The moving upright of a boat's sonar lift, six a year. Heights are from the top of the sonar's sole plate.

- Foot: two plates 60.8 mm apart, rising from the sole. M8 bolts cross them at 114 and 390 mm, and one for anodes at 68 mm, all 7 mm ahead of the slide's middle.
- Back: a bearing plate held by M6 screws at 150, 350, 550 and 730 mm. It runs in fixed strips 340 mm long. With the sonar fully lowered the strips begin at 580 mm, and at least 150 mm must stay engaged.
- Front: an M5 screw for a cable clip at 403 mm. Sides: an M5 screw each at 735 mm, 6 mm behind the middle.
- Top: a cap 56 mm square and 3 mm thick, welded on.
- Load: 1 kN from ahead, 146 mm below the datum. The lift's actuator also pulls the sole up, 176 mm behind the slide's middle, with 1.5 kN at most.
- Under water in part, fresh or salt.

The worst moment comes with the sonar down, where the slide leaves the strips, while the actuator pulls at its hardest: 1 kN x (580 + 146) mm + 1.5 kN x 176 mm = 990 N m. A closed section suits that best, and it gives flat faces for plates on all sides.

I choose 60 x 60 x 6 mm 6061 box. It slips between the foot plates with 0.4 mm a side before painting. Its section modulus of 21,250 mm³ keeps the stress near 47 MPa. The 6 mm wall also holds the M5 and M6 threads, so no nuts are needed inside a closed tube.

The slide runs from 10 to 760 mm, so 180 mm stays in the strips at the bottom. More would lower the strips' load, but it adds weight to every lift.

It is sawn, drilled and tapped, its cap is welded on, and then it is powder-coated against the water. Keep the coat off round the holes at 68 mm, here and on the foot plates' inner faces, or the anodes can't guard the slide.

CAD program (build123d, mm):

```python
"""Slide. z = 0 lies 315 below the top of the sole; y points aft."""

from build123d import *

FORE = (0, -1, 0)
AFT = (0, 1, 0)
CLEAR = {3: 3.4, 4: 4.5, 5: 5.5, 6: 6.6, 8: 9, 10: 11}  # clearance holes
RUNNER_SCREWS = (140, 340, 540, 720)
SONAR_LEAD_AT, CLIP_SCREW_X = (18, 13, 718), 0  # across, ahead of the slide and high
SLIDE_W, SLIDE_D, SLIDE_WALL, SLIDE_Z = 60, 60, 6, (325, 1075)
CHEEK_AHEAD = 7
CHEEK_HOLES = [22 + 46 * k for k in range(1, 10)]
CHEEK_BOLTS, ANODE_BOLT = (CHEEK_HOLES[1], CHEEK_HOLES[7]), CHEEK_HOLES[0]  # the anodes are under water
SLIDE_PAD_AT = (6, 1050)
SOLE_Z = 299
SOLE_T = 16


def bore(at, along, d, depth):
    """Takes a round hole out of the piece in hand."""
    add(Solid.make_cylinder(d / 2, depth, Plane(tuple(at), z_dir=along)), mode=Mode.SUBTRACT)


def box_tube(w, h, wall, start, end):
    """Box section along z."""
    with BuildPart() as part:
        with BuildSketch(Plane.XY.offset(start)):
            Rectangle(w, h)
            Rectangle(w - 2 * wall, h - 2 * wall, mode=Mode.SUBTRACT)
        extrude(amount=end - start)
    return part.part


SOLE_TOP = SOLE_Z + SOLE_T

with BuildPart() as part:
    add(box_tube(SLIDE_W, SLIDE_D, SLIDE_WALL, *SLIDE_Z))
    for z in RUNNER_SCREWS:
        bore((0, 0, SLIDE_Z[0] + z), AFT, 6, SLIDE_D)
    for z in (*CHEEK_BOLTS, ANODE_BOLT):
        bore((-SLIDE_W, -CHEEK_AHEAD, SOLE_TOP + z), (1, 0, 0), CLEAR[8], 2 * SLIDE_W)
    bore((-SLIDE_W, *SLIDE_PAD_AT), (1, 0, 0), 5, 2 * SLIDE_W)
    bore((CLIP_SCREW_X, 0, SONAR_LEAD_AT[2]), FORE, 5, SLIDE_D)

result = part.part
```
